The front wheel of a tracked robot idles on a steel axle that turns independently, and this part is the bearing between them. Take the wheel hub's inner face as zero: the hub has a hexagonal hole, 11 mm across flats and 28 mm long, and may carry a moulding gate mark on that face outside a 16 mm circle. The axle is 7.99 mm, ground; a fixed bearing housing of 18 mm diameter ends at -2.5 mm, and a 20 mm flange that turns with the axle begins at 28.5 mm. The track pulls with 90 N at up to 347 rpm, landings add 1200 N, both centred on the wheel's width at 19 mm, and mud and water get in. Yearly need: 800.

The bearing gets wet and can't count on grease, so I turn it from acetal and mill the hexagon. The hexagon, 10.96 mm across flats, makes the bush turn with the wheel, so all sliding happens on the ground axle.

The bore is 8.1 mm, 0.11 over the axle, and runs the full 30.5 mm. The track's pull gives 90 / (8 x 30.5) = 0.4 MPa on average, and a landing 5 MPa. But the load acts 6 mm outward of the bush's middle, so only the outer 3 x (28.2 - 19) = 27.6 mm bear it, and the pressure peaks at the outer end: 2 x 90 / (8 x 27.6) = 0.8 MPa from the track, and 12 MPa in a landing. Acetal yields at about 65 MPa, so it stands the landing. The wall at the flats is 1.4 mm, backed by the wheel all round.

An 18 mm flange at the inner end keeps the wheel off the fixed housing, with 0.2 mm of play. Its last 0.5 mm steps down to 16 mm, so it seats inside the gate mark. The outer end stands 0.2 mm proud of the hub and 0.3 mm short of the turning flange, which leaves the bush free to turn.

CAD program (build123d, mm):

```python
"""Idler bush."""

import math
from build123d import *

WHEEL_W = 60
HUB_LONG = 28
HUB_HEX = 11
SHAFT_D = 8
THRUST_D = 18
AXLE_OUT = 57.5
PZ = (0, 0, 1)
ON_BASE = (Align.CENTER, Align.CENTER, Align.MIN)
CUT = Mode.SUBTRACT


def polar(r, degrees):
    return r * math.cos(math.radians(degrees)), r * math.sin(math.radians(degrees))


def outline(*corners):
    """A face from corners (x, y) or (x, y, radius)."""
    points, bends = [Vector(c[0], c[1]) for c in corners], []
    for k, corner in enumerate(corners):
        p, r = points[k], corner[2] if len(corner) > 2 else 0
        a, b = (points[k - 1] - p).normalized(), (points[(k + 1) % len(points)] - p).normalized()
        half = math.acos(a.dot(b)) / 2
        bends.append((p + a * (r / math.tan(half)), p + (a + b).normalized() * (r / math.sin(half) - r), p + b * (r / math.tan(half))) if r else (p, p, p))
    edges = []
    for (start, middle, end), following in zip(bends, bends[1:] + bends[:1]):
        if (end - start).length > 1e-6:
            edges.append(Edge.make_three_point_arc(start, middle, end))
        if (following[0] - end).length > 1e-6:
            edges.append(Edge.make_line(end, following[0]))
    face = Face(Wire(edges))
    return face if face.normal_at().Z > 0 else -face


def hexagon(across):
    return outline(*(polar(across / math.sqrt(3), 60 * k) for k in range(6)))


def along_z(face, z0, z1, mode=Mode.ADD, taper=0):
    """Extrudes an (x, y) sketch from z0 to z1."""
    return extrude(Plane.XY.offset(z0) * face, amount=z1 - z0, mode=mode, taper=taper)


def turned(*profile):
    """Revolves corners (diameter, z) or (diameter, z, radius) about Z."""
    revolve(Plane.XZ * outline(*((c[0] / 2, *c[1:]) for c in profile)), Axis.Z)


def bore(d, depth, way, *spots, mode=CUT):
    with Locations(*(Plane(p, z_dir=way) for p in spots)):
        Cylinder(d / 2, depth, align=ON_BASE, mode=mode)


with BuildPart() as bush:
    back = AXLE_OUT + 0.2 - WHEEL_W
    turned((0, back), (THRUST_D, back), (THRUST_D, -0.5), (16, -0.5), (16, 0), (0, 0))  # the step clears the wheel's gate
    along_z(hexagon(HUB_HEX - 0.04), 0, HUB_LONG + 0.2)
    bore(SHAFT_D + 0.1, 40, PZ, (0, 0, -3))

result = bush.part
```
